The owner sets a pool cleaner's relief flap from outside with a straight screwdriver; this rod does it. Datum: rod axis at the left wall's outer face, x to the right; mm.

Walls: x 0 to 3 and 109 to 112. The left hole is 13.3, with three V notches 0.7 deep at its front, 60° apart, and a 136° recess at its rear out to radius 7.6. Ticks on the left wall mark the settings, one straight above the hole and one 60° to each side. The right hole is 6.3. The rod enters from the left and must stay in.

At x 98.8 the leg of a 0.6 mm wire spring presses forward and up on it. The coil, 8 outside, is centred 13 behind and 10 above the axis. The three settings must hold the leg at 44, 64 and 77° below horizontal, against up to 14 N mm about the coil. Settings should click, hold themselves and end at stops. Sandy chlorinated water; 40,000 a year.

One acetal moulding does the turning, clicking and locking, since acetal springs well and turns easily in a plastic hole.

The spring's leg lies under a 3.6 mm crank pin, 4.5 mm off the axis. Turning it 60° either way from the middle gives the three leg angles. Dished collars keep the leg on the pin and still pass the 13.3 mm hole.

The head carries a sprung finger, 2.5 mm thick, 7 mm wide and 18 mm long, with a pip that drops into the notches. To leave a notch it bends up to 0.7 mm at the pip's inner edge, 15 mm from the root. Its back is round, so I is 6.6 mm⁴, and with E at 2,700 MPa 3EIδ/L³ is about 11 N, or roughly 100 N mm at the screwdriver. The spring pushes the pin with 14/12.9 = 1.1 N, at most 5 N mm, so it can't shift the setting. A lug in the recess ends the turn.

Crossed ribs, 2 mm thick, make most of the shaft. Behind the finger they thicken to a bar of 3.8 by 7 mm, which may sink a little, but nothing bears on it. The far end is split and barbed, and snaps through the right wall.

CAD program (build123d, mm):

```python
"""Flap adjuster. A cross-ribbed rod along x, drawn at its middle setting, with y to the rear and z up. x = 0 lies midway between the walls, so the brief's datum is at x = -56. Its head's slot points at the setting, a pip on a sprung finger clicks there, and a lug ends its turn;
the cam is a crank pin between two dished collars; the far end is split and barbed."""

from math import acos, asin, atan2, cos, degrees, hypot, radians, sin, tan
from build123d import *

SLIGHT = 0.6  # draft of the finger's slit and the screwdriver slot
BASE_X = 56
BASE_WALL = 3
FLAP_YS = (-86, 113)
FLAP_Z = 42
FLAP_X = 51
FLAP_WALL = 2.2
FLAP_SLANTS = (14, 44)
FLAP_ARCS = [[(4.5, 9.3), (18, 11.4), (41.5, 0)], [(4.5, 16.7), (19, 21.9), (43.3, 0)]]  # the front and the rear flap's blades, along and off the chord
SPACER_LONG = 5
SPRING_POST = 6
NOTCH_REACH = 15
ADJUSTER = (100, 32)
ADJUSTER_D = 13
ADJUSTER_END_D = 6
CAM_D, CAM_THROW, CAM_ANGLE, CAM_LONG = 3.6, 4.5, 45, 5
FINGER_X, FINGER_THICK, FINGER_WIDE, FINGER_SLIT, PIP_HIGH, LUG_HIGH, LUG_ANGLE = -38, 2.5, 7, 1.2, 0.85, 0.9, 16
FLAP_SPRING = dict(wire=0.6, mean=7.4, turns=5, leg=20, preload=35)  # the rear flap, which this rod sets, opens at 40, 90 or 125 Pa
ORIGIN = [(0, 0)]


def lean(high, draft=SLIGHT):
    return high * tan(radians(draft))


def polar(radius, angle, centre=(0, 0)):
    return centre[0] + radius * cos(radians(angle)), centre[1] + radius * sin(radians(angle))


def outline(points, radius=0):
    with BuildSketch(mode=Mode.PRIVATE) as s:
        with BuildLine():
            Polyline(*points, close=True)
        make_face()
        if radius:
            fillet(s.vertices(), radius)
    return s.sketch


def oblong(x0, x1, y0, y1, radius=0):
    return outline([(x0, y0), (x1, y0), (x1, y1), (x0, y1)], radius)


def sector(r0, r1, middle, angle, centre=(0, 0)):
    inner, outer = ([polar(r, middle + k * angle / 2, centre) for k in (-1, 0, 1)] for r in (r0, r1))
    with BuildSketch(mode=Mode.PRIVATE) as s:
        with BuildLine():
            ThreePointArc(*inner)
            ThreePointArc(*outer)
            Line(inner[0], outer[0])
            Line(inner[2], outer[2])
        make_face()
    return s.sketch


def drafted(sketch, z0, z1, draft=SLIGHT, mode=Mode.ADD, plane=Plane.XY):
    """Extrudes a sketch from z0 toward z1, narrowing by the draft."""
    solids = [extrude(f, amount=abs(z1 - z0), taper=draft, mode=Mode.PRIVATE) for f in sketch.faces()]
    add([plane.location * Pos(0, 0, z0) * (s if s.center().Z * (z1 - z0) > 0 else s.mirror(Plane.XY)) for s in solids], mode=mode)


def block(x0, x1, y0, y1, z0, z1, radius=0, draft=SLIGHT, mode=Mode.ADD, plane=Plane.XY):
    drafted(oblong(x0, x1, y0, y1, radius), z0, z1, draft, mode, plane)


def posts(places, d, z0, z1, draft=SLIGHT, mode=Mode.ADD, plane=Plane.XY):
    """Round bosses, d across at z0, that narrow toward z1."""
    high = abs(z1 - z0)
    seats = [Plane((x, y, z0), x_dir=(1, 0, 0), z_dir=(0, 0, z1 - z0)) for x, y in places]
    solids = [Solid.make_cone(d / 2, d / 2 - lean(high, draft), high, s) if draft else Solid.make_cylinder(d / 2, high, s) for s in seats]
    add([plane.location * s for s in solids], mode=mode)


def pip_outline():
    r = ADJUSTER_D / 2
    return outline([(0.2 - r, -1.3), (-r - PIP_HIGH, -0.1), (-r - PIP_HIGH, 0.1), (0.2 - r, 1.3)])


def flap_blade(points):
    """Centre and radius of the blade's outer face, in the flap's y and z."""
    arc = Edge.make_three_point_arc(*[(-s, n) for s, n in points])
    return (arc.arc_center.X, arc.arc_center.Y), arc.radius


def cam_leg_angle(setting):
    """Of the rear flap spring's fixed leg, which lies under the adjuster's cam: 44, 64 and 77 degrees below the horizontal."""
    y, z = polar(CAM_THROW, CAM_ANGLE + setting, ADJUSTER)
    y, z, offset = FLAP_YS[1] - y, FLAP_Z - z, (FLAP_SPRING["mean"] + FLAP_SPRING["wire"] + CAM_D) / 2
    return -degrees(atan2(z, y) + asin(offset / hypot(y, z)))


def blade_leg_angle(rear):
    """Of the leg whose tip lies behind a flap's blade, inward of the vertical."""
    (y, z), radius = flap_blade(FLAP_ARCS[rear])
    r, leg = FLAP_SPRING["mean"] / 2, FLAP_SPRING["leg"]
    centre, tip, inside = hypot(y, z), hypot(leg, r), radius - FLAP_WALL - FLAP_SPRING["wire"] / 2
    return FLAP_SLANTS[rear] - degrees(atan2(z, -y) + acos((centre**2 + tip**2 - inside**2) / (2 * centre * tip)) - atan2(r, leg))


def flap_spring_angles():
    """As the rear spring sits at the middle setting; the front one is wound as far."""
    return cam_leg_angle(0), blade_leg_angle(1)


def spring_wrap(spring, angles):
    return 360 * spring["turns"] + 90 + angles[1] - angles[0]


def spring_pitch(spring):
    return spring["wire"] + 0.15


def spring_path(spring, angles):
    """Leg, coil and leg, about z from z = 0."""
    r, pitch = spring["mean"] / 2, spring_pitch(spring)
    coil = Edge.make_helix(pitch, pitch * spring_wrap(spring, angles) / 360, r).rotate(Axis.Z, 90 + angles[0])
    ways = [Vector(t.X, t.Y, 0).normalized() * spring["leg"] for t in (coil % 0, coil % 1)]
    return [Edge.make_line(coil @ 0 - ways[0], coil @ 0), coil, Edge.make_line(coil @ 1, coil @ 1 + ways[1])]


def flap_spring_place(rear):
    start = FLAP_WALL + SPACER_LONG + (SPRING_POST - spring_pitch(FLAP_SPRING) * spring_wrap(FLAP_SPRING, flap_spring_angles()) / 360) / 2 - FLAP_X
    return Pos(0, FLAP_YS[rear], FLAP_Z) * Rot(0, 0, 180 * rear) * Pos(start, 0, 0) * Rot(blade_leg_angle(rear) - blade_leg_angle(1), 0, 0) * Plane.YZ.location


def leg_seat(rear):
    """Where a flap spring's fixed leg passes under its rest, which for the rear one is this rod's cam."""
    leg = spring_path(FLAP_SPRING, flap_spring_angles())[0]
    return (flap_spring_place(rear) * Pos(leg @ (1 - NOTCH_REACH / leg.length))).position


wall, cam, head, r = BASE_X - BASE_WALL, leg_seat(1).X, ADJUSTER_D / 2, ADJUSTER_END_D / 2
collar, finger = CAM_LONG / 2 + 2, FINGER_THICK - head
with BuildPart() as p:
    block(-wall, FINGER_X + 3, -head, 0, -FINGER_WIDE / 2, FINGER_WIDE / 2, draft=0)
    posts(ORIGIN, ADJUSTER_D, -wall, wall, 0, Mode.INTERSECT, Plane.YZ)
    posts(ORIGIN, ADJUSTER_D, -BASE_X, -wall, 0, plane=Plane.YZ)
    for sketch in (pip_outline(), sector(head - 0.5, head + LUG_HIGH, 0, LUG_ANGLE)):
        drafted(sketch, -BASE_X, -wall, 0, plane=Plane.YZ)
    block(-wall, cam - collar, -4, 4, -1, 1, draft=0)
    block(-wall, cam - collar, -1, 1, -3.8, 3.8, draft=0)
    for end in (-head, head):
        block(-BASE_X - 2, FINGER_X, finger - lean(head), finger + FINGER_SLIT + lean(head), end, 0, 0.5, mode=Mode.SUBTRACT)
    block(-BASE_X - 1, -BASE_X + 1.9, -0.75, 0.75, head, -4, mode=Mode.SUBTRACT)
    with BuildPart(mode=Mode.PRIVATE) as crank:
        half = [(0, collar), (ADJUSTER_D, collar), (ADJUSTER_D, CAM_LONG / 2 + 0.7), (CAM_D / 2, CAM_LONG / 2)]
        add(Plane.YZ.offset(cam).location * Pos(*polar(CAM_THROW, CAM_ANGLE)) * revolve(Plane.XZ * outline(half + [(a, -b) for a, b in half[::-1]]), Axis.Z, mode=Mode.PRIVATE))
        posts(ORIGIN, ADJUSTER_D - 0.2, cam - collar, cam + collar, 0, Mode.INTERSECT, Plane.YZ)
    add(crank.part)
    posts(ORIGIN, ADJUSTER_END_D, cam + collar, BASE_X + 2, 0, plane=Plane.YZ)
    block(wall - 1.6, wall - 0.4, -4, 4, -1, 1, draft=0)
    drafted(outline([(BASE_X + 0.2, -r - 0.55), (BASE_X + 0.6, -r - 0.55), (BASE_X + 2, -r + 0.3), (BASE_X + 2, r - 0.3), (BASE_X + 0.6, r + 0.55), (BASE_X + 0.2, r + 0.55)]), -1, 1, 0)
    block(cam + collar, BASE_X + 4, -1.5, 1.5, -5, 5, 1, 0, Mode.SUBTRACT)

result = p.part
```
